This link of a 4 kg robot joins the elbow to the wrist, and houses the motor that bends the wrist.

Origin on the wrist's axis (y); x runs back to the elbow, z up.
- Elbow end: reducer ring 80 mm wide, seated at x 157, twelve M3 on 74 mm, and on the same circle a 3 mm locating pin at y −37. Its 60 mm back reaches further in. The elbow's face is at x 178.
- Wrist: 62 mm wide; its back sweeps a 52 mm radius, and its front is 70 mm round from 45.8 mm out. Its 74 mm nose, 47 to 68 mm out, swings ±120°.
- At y −37: reducer ring 80 × 7, 56 mm output, twelve M3 on 74 mm. At y +37: hub with 52 mm pilot and 80 × 7 flange, six M3 on 74 mm. Each has a 3 mm locating pin on that circle, at x 37.
- Side covers seat at y ±44, each on four M3 at x 78, z ±37 and x 146, z ±29.3; three more M3 go into the reducer's ring or the hub.
- Motor: 40 mm square, 95 mm long, axis at x 87; its plate lies at y −44 on four M3, 26 × 52 mm.
- On top: M16 × 1.5 socket at x 124, M10 × 1 air ports 18 mm to each side.
- Cables come in through the elbow's reducer; their clip takes an M4 at x 135, z −8 on a seat at y −41. The leads of the motor in the wrist come in through the hub; their clip takes an M4 at x 52, z 12 on the seat at y +44, and the cable tie round their plugs an M3 at x 72, z 28.5 on a seat at y +39.
- 120 N, 78 mm before the wrist's axis. IP67.
- 1,500 a year.

At the elbow's reducer the load gives 120 × (78 + 157) = 28 N m, which is small. Accurate seats and room for motor and cables shape this part more than strength does.

A hollow fork with closed walls needs cores, so it is a gravity die casting in A356 round two sand cores, heat treated to T6 before milling. Walls are 3.5 mm, with 1.5° of draft from the middle plane.

- **Fork:** the cheeks stand 64 mm apart, 1 mm clear of the wrist on each side. Both seats are bored in one set-up, so reducer and hub line up.
- **Scoops:** 77 mm round hollows above and below let the 74 mm nose fold back.
- **Ribs:** two, cast from 14 mm rounds, tie the cheeks together behind the gap.
- **Back:** an 80 H7 bore and a 5 mm wall take the reducer's ring. The end face stops at x 177, 1 mm from the elbow.
- **Top:** a 5 mm pad gives the socket and air ports flat seats and threads.

CAD program (CadQuery, mm):

```python
"""Forearm."""

import math
import cadquery as cq


class Reducer:
    def __init__(self, ring, ring_t, pcd, m, step=0, cover=0, out=0):
        self.ring, self.ring_t, self.pcd, self.m = ring, ring_t, pcd, m
        self.step, self.cover, self.out = step, cover, out


class Fork:
    """A joint between two cheeks, by distances from the middle plane: covers' seat, cheeks' inside, reducer's seat."""

    def __init__(self, unit, seat, gap, neck, hub_start):
        self.unit, self.seat, self.gap, self.neck, self.hub_start = unit, seat, gap, neck, hub_start
        self.ring_y = seat - unit.ring_t


FOREARM = 245
FLANGE_OUT = 78
NEAR = (0, -1, 0)
FAR = (0, 1, 0)
UP = (0, 0, 1)
BACK = (1, 0, 0)
DRAFT, STOCK, PRINT = 1.5, 1.5, 8  # degrees; machining stock; how far a core reaches into its die
SLOPE = math.tan(math.radians(DRAFT))
THIN_WALL = 3.5
LEAD = 0.5
FLANGE_PLAY = 0.4
PITCH = {3: 0.5, 4: 0.7}

SIZE_17 = Reducer(ring=80, ring_t=11, step=13, cover=60, pcd=74, m=3)
FLAT_17 = Reducer(ring=80, ring_t=7, pcd=74, m=3, out=56)
RING_SCREWS = 12
SPAN_5 = (282 - 36 * 3) / 2  # belt length, less the teeth round two equal pulleys

FORK_5 = Fork(FLAT_17, seat=44, gap=32, neck=52, hub_start=45)
ZERO_DIMPLE = (4, 1.7)
CLIP_4, CLIP_4_Y, CLIP_5 = (135, -8), 41, (52, 12)  # screws of the harness clips on the forearm's near side and far cheek
TIE = (72, 28.5)
TIE_Y = 39
ELBOW_SEAM = -67
OUT_4 = ELBOW_SEAM + 3
FORE_MID = [(-44, 44, 43), (-44, -44, 43), (85, -45, 900), (180, -43, 2), (180, 43, 2), (85, 45, 900)]
FORE_RIM = [(-43.5, 43.5, 42.5), (-43.5, -43.5, 42.5), (90, -44, 500), (180, -33, 2), (180, 33, 2), (90, 44, 500)]
FORE_SLOT = [(-70, 62, 6), (-70, -62, 6), (85, -62, 6), (58, -22, 20), (58, 22, 20), (85, 62, 6)]
FORE_FULL = 4
FORE_END = FOREARM + ELBOW_SEAM - 1
FORE_SCREWS = [(x, side * z) for x, z in ((78, 37), (146, 29.3)) for side in (-1, 1)]
FORE_LEANS = (2.034, 2.034, 6.968, 6.968)  # degrees by which the screw bosses lean back, square to the rim
RING_4_X, RING_4_WALL = FOREARM + OUT_4 - SIZE_17.step - SIZE_17.ring_t, 5
FORE_ROOM = [(RING_4_X - RING_4_WALL, -70, 5), (RING_4_X - RING_4_WALL, 70, 5), (94.5, 70, 5), (61.5, 21, 22), (61.5, -21, 22), (94.5, -70, 5)]
PLATE_5_SPAN, NOSE_SWING, FORE_RIBS = (26, 52), 122, [(68, -30), (68, 30)]
USER_X, USER_Z, USER_T, AIR_OUT = 124, 43, 5, [(124, -18), (124, 18)]  # user socket and air ports on the forearm
FLARE_X = 45.8
NOSE_D = 74
PORT_M = 10
SOCKET_M = 16
ZERO_MARKS = [((173, 0, 44.2), UP), ((-39.9, -36, -19.5), (-0.9, 0, -0.44))]


def heading(p, q):
    return cq.Vector(q[0] - p[0], q[1] - p[1], 0).normalized()


def round_about(rows):
    return zip(rows[-1:] + rows[:-1], rows, rows[1:] + rows[:1])


def outline(rows, y=0):
    """Closed outline through corners (x, z, radius), counter-clockwise. Radii that would run into each other shrink to fit."""
    ways = [(cq.Vector(q[0], q[1], 0), heading(p, q), heading(q, r)) for p, q, r in round_about(rows)]
    halves = [a.getAngle(b) / 2 for _, a, b in ways]
    runs = [row[2] * math.tan(h) for row, h in zip(rows, halves)]
    room = [0.985 * math.dist(rows[k - 1][:2], rows[k][:2]) / (runs[k - 1] + runs[k]) for k in range(len(rows))]
    arcs = []
    for k, ((at, a, b), h) in enumerate(zip(ways, halves)):
        run = runs[k] * min(1, room[k], room[(k + 1) % len(rows)])
        corner = (at - a * run, at + (b - a).normalized() * (run * math.tan(h / 2)), at + b * run)
        arcs.append([cq.Vector(p.x, y, p.y) for p in corner])
    edges = []
    for last, arc, _ in round_about(arcs):
        edges += [cq.Edge.makeLine(last[2], arc[0]), cq.Edge.makeThreePointArc(*arc)]
    return cq.Wire.assembleEdges(edges)


def inset(rows, by):
    """The same outline further in; by is one size, or one for each corner."""
    out = []
    for (p, q, r), d in zip(round_about(rows), by if isinstance(by, list) else [by] * len(rows)):
        a, b = heading(p, q), heading(q, r)
        step = cq.Vector(-a.y - b.y, a.x + b.x, 0) * (d / (1 + a.dot(b)))
        out.append((q[0] + step.x, q[1] + step.y, max(q[2] - math.copysign(1, a.cross(b).z) * d, 1)))
    return out


def mix(a, b, t):
    return [tuple(u + (v - u) * t for u, v in zip(p, q)) for p, q in zip(a, b)]


def hollowed(cuts, wall):
    """Sections (place, corners) of the room inside a wall, which looks wider in a section where the skin leans."""
    out = []
    for k, (at, rows) in enumerate(cuts):
        (a, before), (b, after) = cuts[max(k - 1, 0)], cuts[min(k + 1, len(cuts) - 1)]
        leans = [math.dist(p[:2], q[:2]) / abs(b - a) for p, q in zip(before, after)]
        out.append((at, inset(rows, [wall * min(math.hypot(1, 0.8 * lean), 1.5) for lean in leans])))
    return out


def both_sides(cuts):
    half = cq.Solid.makeLoft([outline(rows, -at) for at, rows in cuts])
    return cq.Workplane(obj=half).mirror("XZ", union=True)


def flank(mid, rim, seat, full, beyond=STOCK):
    """Sections of a link from its parting plane out past the covers' seat; the larger full, the squarer its shoulders."""
    def share(y):
        return (y / seat) ** full if y <= seat else 1 + (y / seat - 1) * min(full, 2.2)

    return [(y, inset(mix(mid, rim, share(y)), SLOPE * (y - seat))) for y in [(seat + beyond) * k / 8 for k in range(9)]]


def circle(d, n, start=0):
    return polar(d, [start + 360 * k / n for k in range(n)])


def polar(d, angles):
    return [(d / 2 * math.cos(math.radians(a)), d / 2 * math.sin(math.radians(a))) for a in angles]


def grid(across, along, centre=(0, 0)):
    return [(centre[0] + a * across / 2, centre[1] + b * along / 2) for a, b in ((-1, -1), (1, -1), (1, 1), (-1, 1))]


def at_x(x, points):
    return [(x, a, b) for a, b in points]


def at_y(y, points):
    return [(a, y, b) for a, b in points]


def at_z(z, points):
    return [(a, b, z) for a, b in points]


def rounds(points, way, *steps):
    """Stepped round stock or holes at these points; steps are (diameter, height along way)."""
    profile = [(0, steps[0][1]), *steps]
    if steps[-1][0]:
        profile.append((0, steps[-1][1]))
    tool = cq.Workplane("XZ").polyline([(d / 2, z) for d, z in profile]).close().revolve(360, (0, 0, 0), (0, 1, 0)).val()
    places = [cq.Location(cq.Plane(p, normal=way)) for p in points]
    return cq.Workplane(obj=cq.Compound.makeCompound([tool.moved(place) for place in places]))


def pegs(points, way, d, low, high):
    return rounds(points, way, (d, high), (d, low))


def bored(points, way, d, depth):
    """A seat with its lead-in."""
    return rounds(points, way, (d + 2 * LEAD, 0), (d, -LEAD), (d, -depth))


def drilled(points, way, d, depth):
    return pegs(points, way, d, -depth, 0)


def tapped(points, way, m, thread):
    """Blind threads, with the tap drill's run-out and point."""
    core, deep = m - PITCH[m], thread + 3.5 * PITCH[m]
    return rounds(points, way, (m, 0), (m, -thread), (core, -thread), (core, -deep), (0, -deep - 0.3 * core))


def prism(rows, half):
    return cq.Workplane(obj=cq.Solid.extrudeLinear(outline(rows, half), [], cq.Vector(0, -2 * half, 0)))


def stub(points, toward, radius, low, high):
    """Bosses that reach to a wall on that side, between two distances toward the near side."""
    length, angle = math.hypot(*toward), math.degrees(math.atan2(toward[1], toward[0]))
    return (
        cq.Workplane("XZ", origin=(0, -low, 0))
        .pushPoints([(x + toward[0] / 2, z + toward[1] / 2) for x, z in points])
        .slot2D(length + 2 * radius, 2 * radius, angle)
        .extrude(high - low)
    )


def forearm_room():
    j = FORK_5
    room = both_sides(hollowed(flank(FORE_MID, FORE_RIM, j.seat, FORE_FULL, STOCK + 3), THIN_WALL))
    room = room.intersect(prism(FORE_ROOM, 60))
    room = room.cut(pegs(at_y(0, FORE_RIBS), FAR, 14, -j.gap - 4, j.gap + 4))  # tie the cheeks together
    # Screw bosses that run out into the wall, under both covers' seats
    for (x, z), lean in zip(FORE_SCREWS, FORE_LEANS):
        toward = (32 * math.sin(math.radians(lean)), math.copysign(32 * math.cos(math.radians(lean)), z))
        for low, high in ((j.seat - 12, j.seat + STOCK), (-j.seat - STOCK, 12 - j.seat)):
            room = room.cut(stub([(x, z)], toward, 4, low, high))
    for side in (-1, 1):
        points = [p for p in grid(*PLATE_5_SPAN, (SPAN_5, 0)) if p[1] * side > 0]
        room = room.cut(stub(points, (0, side * 18), 4, j.seat - 11, j.seat + STOCK))
    toward = (FORE_SCREWS[2][0] - CLIP_4[0], FORE_SCREWS[2][1] - CLIP_4[1])
    room = room.cut(stub([CLIP_4], toward, 4.5, CLIP_4_Y - 8, CLIP_4_Y + 1))  # arm for the harness clip
    room = room.cut(pegs(at_y(0, [TIE]), FAR, 9, j.gap, TIE_Y + 1))
    panel = (
        cq.Workplane(origin=(USER_X, 0, USER_Z - USER_T))
        .box(24, 56, USER_T + 5, centered=(True, True, False))
        .edges("|Z")
        .fillet(6)
    )
    return (
        room.cut(panel)
        .union(pegs([(USER_X, 0, USER_Z)], UP, SOCKET_M - 2 * STOCK - 1, -USER_T - 1, PRINT))
        .union(rounds([(RING_4_X, 0, 0)], BACK, (SIZE_17.ring - 2 * STOCK, FORE_END - RING_4_X + 5), (SIZE_17.ring - 2 * STOCK, STOCK),
                      (SIZE_17.cover - 2, STOCK), (SIZE_17.cover - 2, -RING_4_WALL - 1)))
    )


def fork_gap(j, rows):
    """The gap between two cheeks, with round inside corners and cored openings for a reducer and a support hub, with stock on them."""
    gap = prism(rows, j.gap).faces("|Y").edges().fillet(2)
    for way, through in ((NEAR, j.unit.out + 1), (FAR, j.neck)):
        gap = gap.union(rounds([(0, 0, 0)], way, (j.unit.ring - 2 * STOCK, j.seat + STOCK + PRINT), (j.unit.ring - 2 * STOCK, j.ring_y + STOCK),
                               (through - 2 * STOCK, j.ring_y + STOCK), (through - 2 * STOCK, 0)))
    return gap


def forearm_gap():
    # scoops in which the nose swings
    swing = math.radians(NOSE_SWING)
    scoops = [pegs([(0, 0, 0)], (-math.cos(swing), 0, side * math.sin(swing)), NOSE_D + 3, 20, FLANGE_OUT + 5) for side in (-1, 1)]
    return (
        scoops[0]
        .union(scoops[1])
        .cut(pegs([(0, 0, 0)], FAR, 2 * FLARE_X - 2, -50, 50))
        .union(fork_gap(FORK_5, FORE_SLOT))
    )


def machine_cheeks(body, j):
    """The reducer's seat (H7) in the near cheek and the support hub's (H7) in the far one."""
    for side, way in ((-1, NEAR), (1, FAR)):
        body = body.cut(bored([(0, side * j.seat, 0)], way, j.unit.ring + FLANGE_PLAY * (side > 0), j.unit.ring_t))
    wall = j.ring_y - j.gap + 0.5
    body = (
        body.cut(drilled([(0, -j.ring_y, 0)], NEAR, j.unit.out + 1, wall))
        .cut(bored([(0, j.ring_y, 0)], FAR, j.neck, wall))
        .cut(drilled(at_y(-j.ring_y, circle(j.unit.pcd, RING_SCREWS, 15)), NEAR, j.unit.m, wall))  # tapped through
        .cut(drilled(at_y(j.ring_y, circle(j.unit.pcd, 6, j.hub_start)), FAR, j.unit.m, wall))  # tapped through
    )
    for side, way in ((-1, NEAR), (1, FAR)):
        body = body.cut(drilled([(j.unit.pcd / 2, side * j.ring_y, 0)], way, j.unit.m, wall))  # reamed
    return body


def machine_seats(body, j, cover_screws, m, plate_screws, plate_m):
    """Threads for both covers and for the motor plate."""
    for side, way in ((-1, NEAR), (1, FAR)):
        body = body.cut(tapped(at_y(side * j.seat, cover_screws), way, m, 2 * m + 0.5))
    return body.cut(tapped(at_y(-j.seat, plate_screws), NEAR, plate_m, 2 * plate_m))


forearm = both_sides(flank(FORE_MID, FORE_RIM, FORK_5.seat, FORE_FULL)).cut(forearm_room()).cut(forearm_gap())

# Machined faces: the covers' seats and the back
forearm = forearm.intersect(cq.Workplane().box(400, 2 * FORK_5.seat, 400).translate((FORE_END - 200, 0, 0)))
forearm = machine_cheeks(forearm, FORK_5)
forearm = machine_seats(forearm, FORK_5, FORE_SCREWS, 3, grid(*PLATE_5_SPAN, (SPAN_5, 0)), 3)
forearm = (
    forearm.cut(tapped(at_y(FORK_5.seat, [CLIP_5]), FAR, 4, 7))
    .cut(pegs(at_y(TIE_Y, [TIE]), FAR, 10, 0, FORK_5.seat - TIE_Y))
    .cut(tapped(at_y(TIE_Y, [TIE]), FAR, 3, 6))
    .cut(pegs(at_y(-CLIP_4_Y, [CLIP_4]), NEAR, 16, 0, 2))
    .cut(drilled(at_y(-CLIP_4_Y, [CLIP_4]), NEAR, 4, 8))  # tapped through
)

# Back: the seat (H7), threads and dowel hole for the ring of reducer 4
forearm = (
    forearm.cut(bored([(FORE_END, 0, 0)], BACK, SIZE_17.ring, FORE_END - RING_4_X))
    .cut(drilled([(RING_4_X, 0, 0)], BACK, SIZE_17.cover + 1, RING_4_WALL))
    .cut(drilled(at_x(RING_4_X, circle(SIZE_17.pcd, RING_SCREWS, 15)), BACK, SIZE_17.m, RING_4_WALL))  # tapped through
    .cut(drilled([(RING_4_X, -SIZE_17.pcd / 2, 0)], BACK, SIZE_17.m, RING_4_WALL))  # reamed
)

# Top: spot faces and threads for the user socket and the air ports
for points, m in (([(USER_X, 0)], SOCKET_M), (AIR_OUT, PORT_M)):
    forearm = forearm.cut(pegs(at_z(USER_Z, points), UP, m + 4.5, 0, 5))
    forearm = forearm.cut(drilled(at_z(USER_Z, points), UP, m, USER_T))

dimple_d, dimple_deep = ZERO_DIMPLE
for point, way in ZERO_MARKS:
    forearm = forearm.cut(rounds([point], way, (dimple_d, 2), (dimple_d, 0.3 * dimple_d - dimple_deep), (0, -dimple_deep)))

result = forearm
```
